Besides keeping rain and dust off the greased gears of a 5 t hand chain hoist, this cover carries the outer ends of two pinion shafts, whose bushes (32 mm, with a 38 mm shoulder 56 mm above the side plate) each press sideways with 4.4 kN. From the load sheave's axis, the bushes are at ±47, 0.3 mm, with 84.9 mm wheels round them 40.5 to 52.5 mm above the plate and a 79 mm gear between them below 40 mm; 13 mm stay spigots at ±87.5, 66 and 0, −110 mm locate the cover on the 207 x 229 mm plate, and an 18 mm pin at 31, 70 mm must draw out through it. A round-ended nameplate, 156 x 63 x 0.8 mm, goes over the bushes with 2.5 mm rivets at ±46.5, ±27.5 mm; 3,000 covers a year.

At 3,000 a year a deep-drawn cover pays for its tools, and one sheet can serve as both guard and bearing carrier. It is 2.5 mm DC01, drawn 58 mm deep and restruck, then pierced, with the bush seats bored last so that drawing cannot shift them, and painted. The bush seats and the flange round the spigots' holes are masked, as paint would spoil the bushes' press fit and creep under the stays' nuts.

The sheet's thickness comes from the bushes. A 0.6 mm countersink takes each bush's spun-over rim and leaves 1.9 mm of seat, so the pressure is 4,400 / (32 × 1.9) = 72 MPa.

The dome's round ends follow the wheels with under 1 mm to spare, because the dome has to stand on a plate 207 mm wide. Its walls lean inward toward the top, which eases the draw. The 3 mm radius at the foot is only 1.2 times the sheet's thickness, and the sheet would tear if drawn over it. So the dome is drawn with radii of about 12 mm, and a second strike sets the foot to 3 mm and the top edge to 7.5 mm before the flange is trimmed.

A recess 2 mm deep gives the nameplate a flat floor below the rim. The flange follows the plate's outline; its 13 mm holes fit the spigots, and a 19 mm hole lets the pin out.

The model, in build123d:

```python
"""Gear cover. z runs along the load sheave's axis from the middle of the sheave; the side plate's outer face is at z = 32."""

import math
from itertools import pairwise
from build123d import *

INSIDE, PLATE_T = 26, 6
OUTSIDE = INSIDE + PLATE_T
SHIELD = [(0, 125, 205), (-104, 76, 16), (-99.5, -53, 120), (0, -130, 16), (99.5, -53, 120), (104, 76, 16)]
STAYS = [(-87.5, 66), (87.5, 66), (0, -110)]
STAY_HOLE = 13
PIN_AT, PIN_D = (31, 70), 18
CENTRES = 47
DRIVE_PINION, GEAR_WHEEL = (1.5, 7, 0.55, 14.3), (1.5, 56, -0.71, 84.9)
LOAD_PINION, LOAD_GEAR = (2.5, 7, 0.4, 23.4), (2.5, 32, -1.04, 79)
MESH_STEPS = LOAD_GEAR[1] * GEAR_WHEEL[1] // LOAD_PINION[1] - DRIVE_PINION[1]
PINION_ANGLES = [90 + side * 180 * (MESH_STEPS // 2) / MESH_STEPS for side in (1, -1)]
BUSH_D = 19
COVER_SEAT = 32
STAKE = 0.6
GEAR_COVER_T, DOME_TOP, DOME_R, DOME_FOOT, DOME_BULGE, DOME_REACH, RECESS = 2.5, 92.5, 46, 48, 63, 72, 2
DOME_ENDS, NAMEPLATE_Z = 46.5, DOME_TOP - RECESS
NAMEPLATE_W = 63
RIVETS, RIVET_D = [(x, y) for x in (-DOME_ENDS, DOME_ENDS) for y in (-27.5, 27.5)], 2.5


def polar(radius, angle):
    return Vector(radius, 0).rotate(Axis.Z, angle)


def rounded(corners):
    """A face with corners (x, y, radius)."""
    clockwise = sum(a[0] * b[1] - a[1] * b[0] for a, b in pairwise(corners + corners[:1])) < 0
    with BuildSketch() as face:
        Polygon(*[corner[:2] for corner in corners[::-1 if clockwise else 1]], align=None)
        for radius in sorted({corner[2] for corner in corners} - {0}):
            fillet([v for v in face.vertices() if any(r == radius and math.hypot(v.X - x, v.Y - y) < 1e-4 for x, y, r in corners)], radius)
    return face.sketch


BUSH_SEATS = (BUSH_D, [tuple(polar(CENTRES, angle))[:2] for angle in PINION_ANGLES])


def dome_section(end, middle):
    """Round ends over the gear wheels, and a bulge over the load gear."""
    half = [(Vector(x * DOME_ENDS / 4, 0), 90) for x in range(3, -4, -1)] + [(Vector(-DOME_ENDS, 0), angle) for angle in range(90, 271, 15)]
    bulge = lambda x: (middle - end) * math.cos(min(abs(x) / DOME_REACH, 1) * math.pi / 2) ** 2
    points = [at + polar(end + bulge((at + polar(DOME_R, angle)).X), angle) for at, angle in half]
    with BuildSketch() as face:
        with BuildLine():
            add(Edge.make_spline(points + [-point for point in points], periodic=True, parameters=range(2 * len(points) + 1)))
        make_face()
    return face.sketch


def gear_cover_form(depth):
    """All that lies under the cover's outside (depth 0) or inside (depth GEAR_COVER_T)."""
    foot, top = OUTSIDE + GEAR_COVER_T - depth, DOME_TOP - depth
    with BuildPart() as form:
        with BuildSketch(Plane.XY.offset(foot)):
            add(dome_section(DOME_FOOT - depth, DOME_BULGE - 0.8 * depth))
        with BuildSketch(Plane.XY.offset(top)):
            add(dome_section(DOME_R - depth, DOME_R + 0.5 - 0.8 * depth))
        loft(ruled=True)
        fillet(form.edges().group_by(Axis.Z)[-1], 7.5 - depth)
        with Locations((0, 0, foot)):
            Box(300, 320, 20, align=(Align.CENTER, Align.CENTER, Align.MAX))
        fillet(form.faces().filter_by(Plane.XY).sort_by(Axis.Z)[1].inner_wires()[0].edges(), 3 + depth)
        with BuildSketch(Plane.XY.offset(top - RECESS)):
            SlotCenterToCenter(2 * DOME_ENDS, NAMEPLATE_W + 3 + 0.54 * depth)
        extrude(amount=RECESS, taper=-60, mode=Mode.SUBTRACT)
        floor, rim = form.faces().filter_by(Plane.XY).sort_by(Axis.Z)[-2:]
        fillet(floor.edges(), 2.5 + depth)
        fillet(form.faces().filter_by(Plane.XY).sort_by(Axis.Z)[-1].inner_wires()[0].edges(), 6 - depth)
    return form.part


GEAR_COVER_HOLES = [(STAY_HOLE, STAYS), (COVER_SEAT, BUSH_SEATS[1]), (PIN_D + 1, [PIN_AT]), (RIVET_D + 0.1, RIVETS)]


def pressing(outer, inner, holes):
    """The sheet between two forms, trimmed to the plates' outline and pierced."""
    with BuildPart() as cover:
        with BuildSketch():
            add(rounded(SHIELD))
            for diameter, places in holes:
                with Locations(*places):
                    Circle(diameter / 2, mode=Mode.SUBTRACT)
        extrude(amount=120, both=True)
        add(outer, mode=Mode.INTERSECT)
        add(inner, mode=Mode.SUBTRACT)
    return cover.part


with BuildPart() as cover:
    add(pressing(gear_cover_form(0), gear_cover_form(GEAR_COVER_T), GEAR_COVER_HOLES))
    with Locations(Pos(0, 0, NAMEPLATE_Z - STAKE / 2)), Locations(*BUSH_SEATS[1]):
        Cone(COVER_SEAT / 2 - STAKE, COVER_SEAT / 2 + 2 * STAKE, 3 * STAKE, mode=Mode.SUBTRACT)

result = cover.part
```
